Upper arm link for a posable toy robot, the same piece left and right; 120,000 a year. Children snap it on, pose it, and sometimes wrench it.

Datum: the shoulder ball's centre and the link's middle plane. The shoulder ball is 10 mm in diameter and fixed to the body. Its stem, 5.2 mm thick, comes from the inner side, square to the middle plane when the arm hangs straight; the body's face is 6.2 mm from that plane. The elbow is 48 mm away; there the forearm brings a socket for a 10 mm ball, with lips 9.45 mm apart. Both joints must swing and hold a pose: 0.09 N m at the shoulder, 0.06 N m at the elbow. A forced elbow lets its ball go at about 0.42 N m (an estimate); nothing may break before that.

A cover is fixed to the outer side by a 5.28 mm friction pin, square to the middle plane and 13 mm from the shoulder. The cover's seat is 5.1 mm above that plane. At 21 mm a fork on the cover, 2.6 mm wide inside, needs something to straddle, from 1.5 to 3.8 mm above the plane.

Both joints are snap balls, so one ABS moulding makes the whole link, without screws. ABS springs enough for the jaws and rubs enough to hold a pose.

At the shoulder two jaws have lips 9.45 mm apart. Each gives 0.28 mm as the ball enters, then rests 0.1 mm tight in a 9.8 mm seat. I expect about 0.15 N m of holding torque, to be tested. The seat is so shallow that the jaws spring off the mould.

The body is a cross of two 2.4 mm webs. It is stiff both ways and has no thick sections. The upright web is 7.2 mm high, and the cover's fork straddles it. A tube of 8.4 mm takes the cover's pin.

Towards the elbow the link narrows to a blade 3.2 × 5.4 mm, so that the socket can swing round it. At 0.42 N m it sees 0.42 / 9.2 mm³ = 46 MPa, against about 65 MPa for ABS in bending. The 10 mm ball is flattened and cored from both poles to avoid sinks.

The model, in FreeCAD:

```python
"""Upper arm."""

import math
import FreeCAD as App
import Part
from FreeCAD import Vector

CELL = 9.8  # length of the tube for the cover's pin
HALF = CELL / 2
DRAFT = 0.6
HOLE, LAND = 5.2, 1.2  # a hole is drafted but for a plain land on each side of its waist
SEAT_D, SEAT_DEEP = 6.2, 0.9  # counterbore for a pin's flange or bead
UPPER_L = 48
BALL_D, BALL_BITE, BALL_FLAT, BALL_CORE, JAW_GAP = 10, 0.1, 4.4, 3.6, 9.45
JAW_OUT, JAW_HALF, JAW_KNEE, JAW_ROOT = 8, 5, (3.5, 8), (8.6, 3.4)
SHOULDER_MOUTH = [(-10.5, 6.2), (-3, 5.6), (-1.6, JAW_GAP / 2)]
WEB, WEB_HALF, BLADE_HALF, BLADE_L, LINK_TUBE = 2.4, 3.6, 2.7, 9.5, 8.4  # a link is a cross of two webs, and a blade carries its ball
BLADE_T = 3.2  # a joint that is forced against its stop lets its ball go before the blade breaks
UPPER_PIN = 13


def along(half):
    """A whole outline from its upper half, listed from left to right."""
    return [*[(x, -y) for x, y in half], *reversed(half)]


def outline(points, z=0):
    """A closed wire through (X, Y) points at a height."""
    return Part.makePolygon([Vector(x, y, z) for x, y in [*points, points[0]]])


def inset(points, distance):
    """A counterclockwise outline with each side moved inward."""
    moved = []
    for i, (x, y) in enumerate(points):
        (u, v), (s, t) = points[i - 1], points[(i + 1) % len(points)]
        before, after = math.hypot(x - u, y - v), math.hypot(s - x, t - y)
        ax, ay = (v - y) / before, (x - u) / before
        bx, by = (y - t) / after, (s - x) / after
        scale = distance / (1 + ax * bx + ay * by)
        moved.append((x + scale * (ax + bx), y + scale * (ay + by)))
    return moved


def prism(points, height):
    """A drafted solid on the XY plane; it narrows upward."""
    top = inset(points, height * math.tan(math.radians(DRAFT)))
    return Part.makeLoft([outline(points), outline(top, height)], True, True)


def flare(size, depth):
    """A size at the mouth of a drafted hole that has the given size at that depth."""
    return size + 2 * depth * math.tan(math.radians(DRAFT))


def profile(points, width=80):
    """A side view (X, Z), drawn right across Y."""
    wire = Part.makePolygon([Vector(x, -width / 2, z) for x, z in [*points, points[0]]])
    return Part.Face(wire).extrude(Vector(0, width, 0))


def mirrored(shape):
    """A shape joined to its mirror image about the XY plane."""
    return shape.fuse(shape.mirror(Vector(0, 0, 0), Vector(0, 0, 1))).removeSplitter()


def bore(depth):
    """Core of a hole from its waist up to its mouth: the land that grips, a taper, and a counterbore."""
    seat = depth - SEAT_DEEP
    half = [
        (0, 0),
        (HOLE / 2, 0),
        (HOLE / 2, LAND),
        (flare(HOLE, seat - LAND) / 2, seat),
        (SEAT_D / 2, seat),
        (SEAT_D / 2 + SEAT_DEEP / 50, depth),
        (0, depth),
        (0, 0),
    ]
    face = Part.Face(Part.makePolygon([Vector(r, 0, z) for r, z in half]))
    return face.revolve(Vector(0, 0, 0), Vector(0, 0, 1), 360)


def gape_wire(gape, z):
    """The opening of a socket at a height, rounded at its inner end."""
    upper = [Vector(x, flare(2 * y, z) / 2, z) for x, y in gape]
    lower = [Vector(p.x, -p.y, z) for p in upper]
    sides = Part.makePolygon([*reversed(upper), *lower])
    arc = Part.Arc(lower[-1], Vector(flare(JAW_GAP, z) / 2, 0, z), upper[-1])
    return Part.Wire([*sides.Edges, arc.toShape()])


def jaws(mouth):
    """A ball socket about the origin, open toward -X and to both sides; `mouth` is the inside of a jaw, from its tip to its lip."""
    (tip, gap), (root, _) = mouth[0], JAW_ROOT
    body = prism(along([(tip - 1, JAW_OUT), JAW_KNEE, JAW_ROOT]), JAW_HALF)

    y = -2 * JAW_OUT
    side = Part.makePolygon([
        Vector(tip + JAW_HALF, y, JAW_HALF),
        Vector(root - 2, y, JAW_HALF),
        Vector(root + 0.2, y, WEB_HALF),
        Vector(root + 0.2, y, 0),
        Vector(tip, y, 0),
    ])
    bend = JAW_HALF * math.sqrt(0.5)
    arc = Part.Arc(
        Vector(tip, y, 0),
        Vector(tip + JAW_HALF - bend, y, bend),
        Vector(tip + JAW_HALF, y, JAW_HALF),
    )
    side_face = Part.Face(Part.Wire([*side.Edges, arc.toShape()]))
    body = body.common(side_face.extrude(Vector(0, 4 * JAW_OUT, 0)))

    gape = [(tip - 2, gap), *mouth, (0, JAW_GAP / 2)]
    body = body.cut(Part.makeLoft([gape_wire(gape, z) for z in (0, JAW_HALF)], True, True))
    return mirrored(body).cut(Part.makeSphere(BALL_D / 2 - BALL_BITE))


def ball(depth):
    """A ball about the origin, flat and cored out at its poles."""
    slab = Part.makeBox(2 * BALL_D, 2 * BALL_D, 2 * BALL_FLAT, Vector(-BALL_D, -BALL_D, -BALL_FLAT))
    body = Part.makeSphere(BALL_D / 2).common(slab)
    for side in (-1, 1):
        core = Part.makeCone(
            BALL_CORE / 2,
            flare(BALL_CORE, -depth) / 2,
            depth,
            Vector(0, 0, side * BALL_FLAT),
            Vector(0, 0, -side),
        )
        body = body.cut(core)
    return body


length = UPPER_L
pin_x = UPPER_PIN
mouth = SHOULDER_MOUTH

(root, _), blade = JAW_ROOT, length - BLADE_L

plate = Part.Face(outline(along([
    (JAW_KNEE[0] + 1.5, JAW_OUT - 2),
    (pin_x, WEB_HALF),
    (blade - 3, WEB_HALF - 0.6),
    (blade, WEB / 2),
]))).extrude(Vector(0, 0, WEB / 2))

web = prism(along([
    (root - 1, WEB / 2),
    (blade - 6, WEB / 2),
    (blade - 2, BLADE_T / 2),
    (length - BALL_CORE / 2 - 1, BLADE_T / 2),
]), WEB_HALF)
web = web.common(profile([
    (0, 0),
    (length, 0),
    (length, BLADE_HALF),
    (blade + 2, BLADE_HALF),
    (blade - 4, WEB_HALF),
    (0, WEB_HALF),
]))

tube = Part.makeCone(LINK_TUBE / 2, flare(LINK_TUBE, -HALF) / 2, HALF, Vector(pin_x, 0, 0))

part = plate.fuse([web, tube]).removeSplitter()
part = part.cut(bore(HALF).translated(Vector(pin_x, 0, 0)))
part = mirrored(part)
part = part.fuse([jaws(mouth), ball(BALL_FLAT - WEB / 2).translated(Vector(length, 0, 0))])

result = part.removeSplitter()
Part.show(result)
```
